Ink can drip onto the guides and magnets of a printer's cross axis. A fixed cover must keep it off while the carriage travels past. Origin: middle of the axis, at the level of the end plates' tops.
- The end plates reach from 400 to 410 mm each way, with M4 threads at x = ±405, y = ±40 mm.
- The carriage passes under, beside and over the cover: its floor is at z = -14 mm, its side walls are at y = ±76 mm, and a plate crosses at z = +8 mm.
- Cables up to 4.5 mm high lie on the carriage's floor.
- Nothing can support the cover between the end plates.
- Solvent inks; wiped clean often.
- 40 a year.

The cover has to span 810 mm between its screws inside a slot only 22 mm high. Flat 1.2 mm sheet would sag about 19 mm under its own weight and touch the carriage. With both long edges folded down to z = -7 mm, the second moment of area rises from 21 to about 350 mm⁴ and the sag falls to about 1.2 mm. The edges then still clear the cables.

It is 146 mm wide, which leaves 3 mm to each wall of the carriage, and its top is 6.8 mm below the crossing plate. The flanges stop 2 mm short of the end plates, so that the sheet lies flat on them, held by four M4 screws.

I choose bare 304 stainless steel: solvents and wiping would wear through paint. One laser-cut blank and two bends make the piece.

The model, in CadQuery:

```python
"""X cover."""

import cadquery as cq

CLEAR = {3: 3.4, 4: 4.5, 5: 5.5, 6: 6.6, 8: 9}
SHEET = 1.2
STAGE_END = 10
STAGE_LENGTH = {"X": 800, "Y": 540}
STAGE_COVER, STAGE_COVER_SCREWS = 146, 40


def channel(length, width, top, r):
    """A block from z = -7 up to top, with its long upper edges rounded by r."""
    return (
        cq.Workplane("XY", origin=(0, 0, -7))
        .box(length, width, top + 7, centered=(True, True, False))
        .edges("|X and >Z")
        .fillet(r)
    )


def stage_cover(axis):
    length = STAGE_LENGTH[axis]
    plate = cq.Workplane("XY").box(
        length + 2 * STAGE_END, STAGE_COVER - 4 * SHEET, SHEET, centered=(True, True, False)
    )
    folded = channel(length - 4, STAGE_COVER, SHEET, 2 * SHEET).cut(
        channel(length - 4, STAGE_COVER - 2 * SHEET, 0, SHEET)
    )
    return (
        plate.union(folded)
        .faces(">Z")
        .workplane(origin=(0, 0, SHEET))
        .rarray(length + STAGE_END, 2 * STAGE_COVER_SCREWS, 2, 2)
        .hole(CLEAR[4])
    )


result = stage_cover("X")
```
